- Release button of a busbar adapter. A fitter presses it with a screwdriver from the front, and it swings a latch behind it.
- Datum: the housing's front face and the floor of the button's window.
- Guide: a tunnel, open at the front, with 0.5° of draft on each wall. It is 4.15 mm wide and 8.05 mm high at the rear end of its floor, and 3.87 x 7.77 mm at the front.
- Its floor is a shelf that ends 16 mm behind the front face and is 1.6 mm thick there. Behind that, the space is open downward and to the rear, where the button is put in.
- The latch waits 26 mm behind the front face, 3.6 mm above the rear end of the window's floor. It must be pushed 5.2 mm, and pushes back with 2 to 5 N.
- The button mustn't fall out at the front or stand proud of it.
- Misuse load: 100 N on the screwdriver.
- 30,000 a year; V0; -25 to +55 °C.

This is a strut with a stop. The body is 3.6 x 7.6 mm at the lug and narrows forward as the tunnel does, which leaves 0.55 mm of play across the tunnel and 0.45 mm in height. At 100 N its section at the bottom of the screwdriver slot, 3.37 x 7.37 mm, carries 100 / 24.8 = 4.0 MPa.

It runs from 0.4 mm behind the housing's face to the latch at 26 mm, so the front lies just inside the face and a finger can't easily press it. A slot 1.2 mm wide, 6 mm long and 2.6 mm deep keeps the screwdriver from slipping off.

A lug 3 mm thick hangs down behind the shelf. It keeps the button from leaving through the window, so no spring is needed. The latch's own push holds the button forward until a bar wider than 12 mm swings the latch away; then the button has some play. It goes in from the rear before the latch closes the way.

PA6 V0 slides well in a plastic tunnel and insulates the screwdriver from what lies behind. The part is moulded lengthwise and parted at the lug, with draft toward both ends and no slides.

The part in CadQuery (millimetres):

```python
"""Pusher. Release button with a slot for a screwdriver.

x runs from the button's middle, y rearward from the housing's front face, and z up from the housing's lower end:
the rear end of the window's floor lies at z = 189.9.
"""

import cadquery as cq

DRAFT = 0.5
WALL = 2
LENGTH = 200
CEILING = LENGTH - WALL
LATCH_T = 3.6
WINDOW_Z = 190
SHELF_Y = 16
PUSHER_FACE = 0.4
PUSHER_END = 26


def block(xs, zs, y0, y1, angle=DRAFT):
    """A pad or pocket that spans xs and zs at y0 and narrows toward y1."""
    return (
        cq.Workplane("XZ", origin=(0, y0, 0))
        .center(sum(xs) / 2, sum(zs) / 2)
        .rect(abs(xs[1] - xs[0]), abs(zs[1] - zs[0]))
        .extrude(y0 - y1, taper=angle)
    )


xs, low, high = (-LATCH_T / 2, LATCH_T / 2), WINDOW_Z + 0.1, CEILING - 0.3
pusher = (
    block(xs, (low, high), SHELF_Y, PUSHER_FACE)
    .union(block(xs, (low, high), SHELF_Y, PUSHER_END))
    .union(block(xs, (low - 1.6, high), SHELF_Y, SHELF_Y + 3))  # lug behind the shelf
    .cut(block((-0.6, 0.6), (low + 0.8, high - 0.8), PUSHER_FACE, 3))
)

result = pusher
```
